This is the shell of a conveyor roller for foam blocks: 48 sit in each conveyor, 1,920 a year, and each carries up to 300 N. The fixed axle lies 30 mm below the block, between rails 926 mm apart, and a bought end fitting with a ball bearing is swaged into each end; these fittings come for the usual conveyor tubes and take up 96 mm at the driven end and 10 mm at the other. Lengths scatter by up to 0.6 mm in all, the bearings must never be pinched between the rails, and the air is full of foam dust.

The axle's height sets the diameter at 60. Of the usual conveyor tubes I take the 1.5 mm wall, because a central load of 300 N bends it by 61 N m, which is only 61,000 / 3,930 = 16 MPa, and sags it by 0.14 mm. A thicker wall would add weight 48 times over and gain nothing.

Length is the size that matters. The rails leave 926 - 96 - 10 = 820. I saw the tube to 819, so the roller has 1 mm of end play, and still 0.4 when every length falls the wrong way. Without that gap, tightening the axle's screws could load the bearings sideways.

It is S235 tube, cut square at both ends and zinc-plated. It has no holes or grooves: the thin wall is swaged onto the fittings.

The part in build123d (millimetres):

```python
"""Roller tube."""

from build123d import *

Y = Vector(0, 1, 0)
Z = Vector(0, 0, 1)
VENT = 4.5
ROLLER_TUBE = (60, 1.5)
ROLLER_L = 819
UP = (Align.CENTER, Align.CENTER, Align.MIN)


def at(point, way=Z, x=None):
    """A place: the piece's origin at point, its Z along way, its X along x."""
    return Plane(origin=Vector(point), x_dir=x, z_dir=way).location


def rod(d, points, way, length, mode=Mode.ADD):
    with Locations(*[at(point, way) for point in points]):
        Cylinder(d / 2, length, align=UP, mode=mode)


def holes(d, points, way, depth):
    rod(d, points, way, depth, Mode.SUBTRACT)


def hollow_section(size):
    with BuildSketch() as section:
        if len(size) == 2:
            Circle(size[0] / 2)
            Circle(size[0] / 2 - size[1], mode=Mode.SUBTRACT)
        else:
            w, h, wall = size
            RectangleRounded(w, h, 2 * wall)
            RectangleRounded(w - 2 * wall, h - 2 * wall, wall, mode=Mode.SUBTRACT)
    return section.sketch


def tube(size, length, start=0, end=0):
    """A sawn tube along Z; start and end are its mitres."""
    spare = size[0] * bool(start or end)
    extrude(Pos(0, 0, -spare) * hollow_section(size), amount=length + 2 * spare)
    if spare:
        for z, mitre, keep in ((0, start, Keep.TOP), (length, end, Keep.BOTTOM)):
            split(bisect_by=Plane((0, 0, z), z_dir=Z.rotate(Axis.Y, -mitre)), keep=keep)


size = ROLLER_TUBE
length = ROLLER_L
start = 0
end = 0
vent = False

with BuildPart() as part:
    tube(size, length, start, end)
    if vent:
        holes(VENT, [(0, -size[1] / 2, length / 2)], Y, size[2])

result = part.part
```
